Four equal wheels pass a ladle's tilt along a robot's arms through two ISO 606 08B-1 chains (pitch 12.7 mm, plates 11.8 high). All four must match in tooth position against the keyway, or the ladle won't sit level.

Interfaces, from the chain's middle plane:
- Shaft 25 mm, with an 8 × 7 key, 32 long, standing 3 mm out of the shaft.
- On one side a bearing's inner ring, 23 mm away. Anything wider than 32 mm would rub on the bearing's outer parts. The bearing's seat, a bore of 42 mm, runs on up to 12 mm past it toward the teeth; the hub turns inside and mustn't touch it.
- On the other side a clamping washer or shaft collar, 13 mm away.
- The narrower arm has a channel 74 mm wide, which both strands must pass without touching.

The wheels turn slowly, to and fro. The chain is set to 300 N. A jam brings 230 N m. Grease and warmth, no direct splash. Yearly need: 1,200.

The channel fixes the tooth count. With 14 teeth the pitch diameter is 57.1 mm and the chain measures 68.9 across, 2.6 mm clear of each wall. Fifteen teeth would leave 0.6 mm. Fewer than 14 would only raise the chain pull, which is already 230 N m / 28.5 mm = 8.1 kN in a jam.

I turn the blank from C45, mill the gaps to the ISO 606 form and harden the teeth; the bore is ground afterwards. The teeth are 7.2 mm wide and thin toward their tips, to lead the chain on.

The hub is 40 mm across and 36 long, 23 mm one way and 13 the other. It holds the full key, whose straight 24 mm bears with 256 MPa in a jam. A nose of 31 mm touches only the bearing's inner ring. The keyway is broached under a tooth gap on every wheel, so all four are the same piece and line up.

CAD program (FreeCAD, mm):

```python
"""Sprocket."""

import math

import FreeCAD as App
import Part
from FreeCAD import Vector

LEAD_IN = 0.5  # chamfer on shafts, spigots and seats
SLIP = 0.04  # clearance of the key, added to the keyway's width


def polar(r, degrees):
    return Vector(r * math.cos(math.radians(degrees)), r * math.sin(math.radians(degrees)), 0)


KEY = (8, 7, 32, 4)
CHAIN_PITCH = 12.7
TEETH, TOOTH_W, TOOTH_TIP_D, TOOTH_TAPER = 14, 7.2, 61, (6, 1.5)
TOOTH_SEAT_R, TOOTH_SEAT_ANGLE, TOOTH_FLANK_R = 4.35, 125, 20  # the gap of ISO 606, between its least (4.30, 133.6, 16.3) and its widest (4.44, 113.6, 25.6)
SPROCKET_HUB, HUB_LONG, HUB_SHORT, SPROCKET_NOSE = 40, 23, 13, (31, 2)  # from the teeth's middle; the nose bears on a bearing's inner ring
PITCH_R = CHAIN_PITCH / 2 / math.sin(math.pi / TEETH)
KEYWAY_W = KEY[0] + SLIP
KEYWAY_TO = 15.8
SHAFT_D = 25


def section(points):
    """A closed section (radius, z), to be revolved about Z."""
    corners = [Vector(r, 0, z) for r, z in points]
    return Part.Face(Part.makePolygon(corners + corners[:1]))


def tooth_flank():
    """Above the gap on the X axis: where the roller's seat ends, the middle of the flank's arc, and the tooth's point."""
    way = polar(1, 180 - TOOTH_SEAT_ANGLE / 2)
    roller = Vector(PITCH_R, 0, 0)
    leave = roller + way * TOOTH_SEAT_R
    centre = roller + way * (TOOTH_SEAT_R + TOOTH_FLANK_R)
    # the point lies on the tooth's line of symmetry
    axis = polar(1, 180 / TEETH)
    aside = centre.cross(axis).Length
    point = axis * (centre.dot(axis) + math.sqrt(TOOTH_FLANK_R**2 - aside**2))
    outward = (leave + point) * 0.5 - centre
    middle = centre + outward * (TOOTH_FLANK_R / outward.Length)
    return leave, middle, point


def tooth_outline():
    """Each flank runs on from the roller's seat without a kink; the turned rim cuts off the points."""
    leave, middle, point = tooth_flank()
    low_leave, low_middle, low_point = [Vector(p.x, -p.y, 0) for p in (leave, middle, point)]
    seat = Vector(PITCH_R - TOOTH_SEAT_R, 0, 0)
    edges = []
    for k in range(TEETH):
        place = App.Rotation(Vector(0, 0, 1), k * 360 / TEETH)
        for arc in ((low_point, low_middle, low_leave), (low_leave, seat, leave), (leave, middle, point)):
            edges.append(Part.Arc(*[place.multVec(p) for p in arc]).toShape())
    return Part.Face(Part.Wire(edges))


def sprocket_profile():
    """The turned outside, with the teeth tapered on both sides toward their tips, and the bore."""
    tip, half, (high, thinner) = TOOTH_TIP_D / 2, TOOTH_W / 2, TOOTH_TAPER
    nose, hub, bore = SPROCKET_NOSE[0] / 2, SPROCKET_HUB / 2, SHAFT_D / 2
    shoulder = SPROCKET_NOSE[1] - HUB_LONG
    return [
        (nose - LEAD_IN, -HUB_LONG),
        (nose, -HUB_LONG + LEAD_IN),
        (nose, shoulder),
        (hub - LEAD_IN, shoulder),
        (hub, shoulder + LEAD_IN),
        (hub, -half),
        (tip - high, -half),
        (tip, thinner - half),
        (tip, half - thinner),
        (tip - high, half),
        (hub, half),
        (hub, HUB_SHORT - LEAD_IN),
        (hub - LEAD_IN, HUB_SHORT),
        (bore + LEAD_IN, HUB_SHORT),
        (bore, HUB_SHORT - LEAD_IN),
        (bore, -HUB_LONG + LEAD_IN),
        (bore + LEAD_IN, -HUB_LONG),
    ]


def make_sprocket():
    # the teeth and the keyway are cut 1 mm past both ends
    z0, length = -HUB_LONG - 1, HUB_LONG + HUB_SHORT + 2
    sprocket = section(sprocket_profile()).revolve(Vector(0, 0, 0), Vector(0, 0, 1), 360)
    teeth = tooth_outline().extrude(Vector(0, 0, length))
    teeth.translate(Vector(0, 0, z0))
    keyway = Part.makeBox(KEYWAY_TO, KEYWAY_W, length, Vector(0, -KEYWAY_W / 2, z0))
    return sprocket.common(teeth).cut(keyway).removeSplitter()


result = make_sprocket()
Part.show(result)
```
